The left hand of a display robot is posed by hand and should look like a slim adult's. This is its palm. Datum: the wrist's pin. Fingers point down; the thumb is on the -x side; fingers close toward +y.

- Wrist: a ball of 17.5 mm radius with a slot 12.5 mm wide and a 4 mm pin along x. The hand bends 35° each way.
- Four fingers: pins along x, 88 mm down, at x = -25.5, -8.5, 8.5 and 25.5 mm. Their tongues are 7.5 mm wide with a 5 mm radius.
- Thumb: pin at (-44, 4, -63), pointing 22° outward and rolled 25°. Its tongue is 6.4 mm wide with a 4.2 mm radius.
- The pins of fingers and thumb are 3 mm spring pins. Each digit moves from straight to 80° and stops there.
- A visitor may pull sideways with 100 N at the knuckles.
- Room: 100 mm wide, 40 mm thick.
- Five a year.

The palm is a free shape with six joints at set angles. PA12 powder printing makes it in one piece without a tool, and the pin holes are reamed afterwards.

Each finger sits on a ball of 8.2 mm radius, which leaves 0.6 mm between neighbours. A slot 8 mm wide lets the tongue turn, and the slot's two ends are the stops at 0 and 80°. The thumb has a smaller ball, 7.2 mm in radius, on its own root, and the palm is hollowed where the closed thumb lies.

At the wrist the palm has a tongue 12 mm wide and 14 mm deep, filleted at its root, with a dish that clears the wrist's ball by 0.25 mm. The 100 N pull, 70 mm from that root, gives about 21 MPa, roughly half of what PA12 bears.

The body is hollow with 3 mm walls. Two 4 mm holes let the powder out; they open under the wrist's ball, where nobody sees them.

The part in build123d (millimetres):

```python
"""Left palm."""

import math
from bisect import bisect
from functools import cache
from itertools import accumulate
from build123d import *

WRIST_R = 17.5
PALM_ROWS = [(-86, -34, 34, -8, 8, 3.2), (-72, -35, 35, -11, 10, 3), (-52, -33, 30, -13, 13, 2.6), (-30, -24, 22, -14, 14, 2.3), (-12, -17, 17, -14, 14, 2.1)]
PALM_WALL, PALM_ROOM, PALM_DRAINS = 3, (-78, -52, -26), ((10.5, -4), (10.5, 4))
KNUCKLE_Z = -88
KNUCKLE_PITCH = 17
KNUCKLE_R = 8.2
MIDDLE_R = 7.2
END_R = 6.3
FIRST_SEGMENTS = {"index": (36, 6), "middle": (40, 0), "ring": (36, -6), "little": (27, -13)}  # length, spread toward the thumb
MIDDLE_L = 24
THUMB_AT, THUMB_SPREAD, THUMB_ROLL, THUMB_ROOT, THUMB_ROOT_R = (-44, 4, -63), 22, -25, (-11, 2, -31), 11
FINGER_JOINTS, WRIST_JOINT = {KNUCKLE_R: (7.5, 5, 3), MIDDLE_R: (6.4, 4.2, 3), END_R: (5.4, 4, 3)}, (12, 7, 4)  # in each ball: the tongue's width and radius, the pin's hole
TONGUE_ROOT = 1  # the fillet at each side of a tongue
JOINT_PLAY = 0.25
STOP_PLAY = 0.05
FINGER_RANGE = (0, 80)
ON, UNDER = (Align.CENTER, Align.CENTER, Align.MIN), (Align.CENTER, Align.CENTER, Align.MAX)
CUT, KEEP, FLIP, HERE = Mode.SUBTRACT, Mode.INTERSECT, Rot(180, 0, 0), Location()
BACK = (0, 1, 0)
LEFT = (1, 0, 0)


def sin(degrees):
    return math.sin(math.radians(degrees))


def cos(degrees):
    return math.cos(math.radians(degrees))


def facing(at, out, x_dir=None):
    """A place whose z points along out."""
    return Plane(at, x_dir=x_dir or (BACK if abs(Vector(out).X) > 0.9 else LEFT), z_dir=out).location


def sunk(places, depth):
    return [p * Pos(0, 0, -depth) for p in places]


def behind(places, depth):
    """The places moved back by depth and turned over, so that z points the other way."""
    return [p * FLIP for p in sunk(places, depth)]


def holes(d, depth, places, above=0.0):
    """Holes down from each place, begun that far above it."""
    with Locations(*sunk(places, -above)):
        Cylinder(d / 2, depth + above, align=UNDER, mode=CUT)


def posts(d, height, places, mode=Mode.ADD):
    with Locations(*places):
        Cylinder(d / 2, height, align=ON, mode=mode)


def block(x, y, z, mode=Mode.ADD, at=HERE):
    """A box from and to in x, y and z."""
    with Locations(at * Pos(sum(x) / 2, sum(y) / 2, sum(z) / 2)):
        Box(x[1] - x[0], y[1] - y[0], z[1] - z[0], mode=mode)


def about(size):
    return -size / 2, size / 2


def outline(plane, points, radius=0.0, grow=0.0):
    with BuildSketch(plane) as sketch:
        Polygon(*points, align=None)
        if radius:
            fillet(sketch.vertices(), radius)
        if grow:
            offset(amount=grow, kind=Kind.ARC)
    return sketch.sketch


def turned(profile, mode=Mode.ADD):
    """Revolves (diameter, z) corners about z."""
    revolve(outline(Plane.XZ, [(d / 2, z) for d, z in profile]), Axis.Z, mode=mode)


def eased(rows, steps, s):
    """The row at s along a curve that passes through all rows, steps apart, and never overshoots them."""
    rates = [[(v - u) / h for u, v in zip(a, b)] for a, b, h in zip(rows, rows[1:], steps)]
    slopes = [rates[0], *([2 * p * q / (p + q) if p * q > 0 else 0 for p, q in zip(a, b)] for a, b in zip(rates, rates[1:])), rates[-1]]
    k = 0
    while k < len(steps) - 1 and s > steps[k]:
        s, k = s - steps[k], k + 1
    t, h = s / steps[k], steps[k]
    return [(1 + 2 * t) * (1 - t) ** 2 * a + t * (1 - t) ** 2 * h * p + t * t * (3 - 2 * t) * b + t * t * (t - 1) * h * q for a, b, p, q in zip(rows[k], rows[k + 1], slopes[k], slopes[k + 1])]


def row_at(rows, z):
    return eased(rows, [b[0] - a[0] for a, b in zip(rows, rows[1:])], z - rows[0][0])


def evenly(rows, count, sizes):
    """Rows at even steps along the outline; the first sizes after z count for its length."""
    steps = [math.hypot(b[0] - a[0], max(abs(v - u) for u, v in zip(a[1:1 + sizes], b[1:1 + sizes]))) for a, b in zip(rows, rows[1:])]
    return [eased(rows, steps, k * sum(steps) / (count - 1)) for k in range(count)]


def section(z, x0, x1, y0, y1, n, mid, side):
    """The outline at one height: n = 2 is an ellipse, 3 is full. side keeps the half behind (1) or before (-1) mid."""
    x, half, edges = (x0 + x1) / 2, (x1 - x0) / 2, []
    for deep in (y1 - mid, y0 - mid):
        turns = [k * math.pi / 200 for k in range(201)]
        fine = [Vector(x + half * math.copysign(abs(math.cos(t)) ** (2 / n), math.cos(t)), mid + deep * (math.sin(t) ** (2 / n) if 0 < k < 200 else 0), z) for k, t in enumerate(turns)]
        run = [0, *accumulate((b - a).length for a, b in zip(fine, fine[1:]))]
        spots = [(bisect(run, s := run[-1] * k / 12) - 1, s) for k in range(1, 12)]
        points = [fine[0], *(fine[i] + (fine[i + 1] - fine[i]) * ((s - run[i]) / (run[i + 1] - run[i])) for i, s in spots), fine[-1]]
        ways = [Vector(0, way * deep, 0).normalized() * (run[-1] / 12) for way in (1, -1)]
        edges.append(Edge.make_spline(points, ways, parameters=list(range(13)), scale=False))
    return Wire([edges[side < 0], Edge.make_line((x0, mid, z), (x1, mid, z))] if side else edges)


def closed(row, depth, how):
    """Rows that close an end over depth, as a "dome" or "flat" with an edge of that radius."""
    z, x0, x1, y0, y1, n, mid = row
    x, out = (x0 + x1) / 2, []
    for f in (0.12, 0.2, 0.3, 0.4, 0.5, 0.6, 0.7, 0.8, 0.87, 0.93, 0.97, 0.99, 1):
        part, edge = (f, 0) if how == "dome" else (1, abs(depth) * (1 - f))
        out.append((z + depth * (1 - math.sqrt(1 - f * f)), x + (x0 - x) * part + edge, x + (x1 - x) * part - edge, mid + (y0 - mid) * part + edge, mid + (y1 - mid) * part - edge, n, mid))
    return out


def body(rows, wall=0.0, start=None, end=None, side=0, count=26):
    """A smooth solid along z through rows; start and end close it as (depth, how). With wall: the room inside, which runs past open ends, and past mid where side keeps one half."""
    rows = [(*r[:6], r[6] if len(r) > 6 else (r[3] + r[4]) / 2) for r in rows]
    near = [(rows[max(k - 1, 0)], rows[min(k + 1, len(rows) - 1)]) for k in range(len(rows))]
    rows = [(r[0], *(r[i] + wall * math.hypot(1, (b[i] - a[i]) / (b[0] - a[0])) * (1 if i % 2 else -1) for i in range(1, 5)), *r[5:]) for r, (a, b) in zip(rows, near)]
    for way, how in ((1, start), (-1, end)):
        first, *rest = rows[::way]
        first = (first[0] + way * (wall if how else -bool(wall)), *first[1:])
        rows = ((closed(first, way * (how[0] - wall), how[1]) if how else [first]) + rest)[::way]
    return Solid.make_loft([section(*r[:6], r[6] - side * bool(wall), side) for r in evenly(rows, count, 4)])


def across(x, z=0):
    """A place at x and height z, whose own z points along +x, as the pins do."""
    return facing((x, 0, z), LEFT)


def knuckle_slot(at, joint, ball, angles):
    """A slot whose two ends stop the tongue, with a chamfer for the tongue's root, and the hole of its pin."""
    width, radius, pin = joint
    r, reach, half = radius + STOP_PLAY, 3.5 * radius, width / 2 + JOINT_PLAY
    point = lambda a, along, aside: (along * sin(a) + aside * cos(a), aside * sin(a) - along * cos(a))
    low, high = angles
    corners = [point(low, 0, -r), point(low, reach, -r), point((low + high) / 2, 1.5 * reach, 0), point(high, reach, r), point(high, 0, r)]
    rim = 2 * math.sqrt(ball ** 2 - half ** 2)
    side = [(0, half), (rim - 4 * TONGUE_ROOT, half), (rim - TONGUE_ROOT, half + 2 * TONGUE_ROOT), (4 * reach, half + 2 * TONGUE_ROOT)]
    with BuildPart(mode=Mode.PRIVATE) as slot:
        turned([*side, *[(d, -z) for d, z in side[::-1]]])
        extrude(outline(Plane.XY, corners), amount=width, both=True, mode=KEEP)
    add(slot.part.moved(at * across(0)), mode=CUT)
    posts(2 * (radius + JOINT_PLAY), 2 * half, [at * across(-half)], CUT)
    posts(pin, 5.2 * radius, [at * across(-2.6 * radius)], CUT)


def knuckle_tongue(at, joint, ball, length):
    """Dishes a piece round its parent's ball and gives it the tongue, filleted at its root and tight on its pin."""
    width, radius, pin = joint
    dish, x = ball + JOINT_PLAY, width / 2 + TONGUE_ROOT
    root = Vector(math.sqrt((dish - TONGUE_ROOT) ** 2 - x ** 2), x)
    with BuildPart(mode=Mode.PRIVATE) as tongue:
        with BuildSketch(Plane.XZ):
            with BuildLine():
                arc = TangentArc((root.X, width / 2), root.normalized() * (dish + 0.05), tangent=(1, 0))
                Polyline(arc @ 0, (0, width / 2), (0, 0))
                Polyline(arc @ 1, (length, (arc @ 1).Y), (length, 0))
                mirror(about=Plane.XZ)
            make_face()
        revolve(axis=Axis.Z)
        block(about(2 * radius), (-length, 0), about(2 * width), KEEP)
    with Locations(at * Rot(90, 0, 0)):
        Sphere(dish, mode=CUT)
    add(tongue.part.moved(at * across(0)))
    posts(2 * radius, width, [at * across(-width / 2)])
    posts(pin, width, [at * across(-width / 2)], CUT)


def ball_end(top, top_r, centre, r):
    """A shaft along -z that ends in a ball of radius r."""
    neck = min(0.91 * r, top_r)
    with BuildSketch(Plane.XZ) as sketch:
        with BuildLine():
            Polyline((0, -centre - r), (0, -top), (top_r, -top), (neck, math.sqrt(r * r - neck * neck) - centre))
            ThreePointArc((neck, math.sqrt(r * r - neck * neck) - centre), (r * cos(45), -centre - r * sin(45)), (0, -centre - r))
        make_face()
    with BuildPart() as part:
        revolve(sketch.sketch, Axis.Z)
    return part.part


KNUCKLES = {name: Pos((k - 1.5) * KNUCKLE_PITCH, 0, KNUCKLE_Z) for k, name in enumerate(FIRST_SEGMENTS)}
THUMB = Pos(THUMB_AT) * Rot(0, THUMB_SPREAD, 0) * Rot(0, 0, THUMB_ROLL)


@cache
def make_palm():
    """From the wrist's pin; the thumb lies toward -x, and the fingers close toward +y."""
    reach = Vector(THUMB_ROOT) - Vector(THUMB_AT)
    with BuildPart() as hollow:  # room for the closed thumb
        posts(2 * MIDDLE_R - 0.4, MIDDLE_L, behind([THUMB * Rot(FINGER_RANGE[1], 0, 0)], 0.8 * MIDDLE_R))
        with Locations(THUMB * Rot(0, 90, 0)):
            Sphere(MIDDLE_R + 0.1, mode=CUT)
    with BuildPart() as part:
        add(body(PALM_ROWS, count=12))
        add(body([tuple(row_at(PALM_ROWS, z)) for z in PALM_ROOM], PALM_WALL, start=(PALM_WALL + 2, "flat"), end=(PALM_WALL + 2, "flat"), count=16), mode=CUT)
        holes(4, 36, [Pos(x, y) for x, y in PALM_DRAINS])  # the powder runs out under the wrist's ball
        block(about(80), (KNUCKLE_R - 1.1, 20), (KNUCKLE_Z, KNUCKLE_Z + KNUCKLE_R - 0.4), CUT)
        add(ball_end(0, THUMB_ROOT_R - 1, reach.length, MIDDLE_R).moved(facing(THUMB_ROOT, reach, reach.cross(Vector(BACK)))))
        add(hollow.part, mode=CUT)
        with Locations(*KNUCKLES.values()):
            Sphere(KNUCKLE_R)
        for knuckle, ball in (*[(knuckle, KNUCKLE_R) for knuckle in KNUCKLES.values()], (THUMB, MIDDLE_R)):
            knuckle_slot(knuckle, FINGER_JOINTS[ball], ball, FINGER_RANGE)
        knuckle_tongue(HERE, WRIST_JOINT, WRIST_R, WRIST_R + 6)
    return part.part


result = make_palm()
```
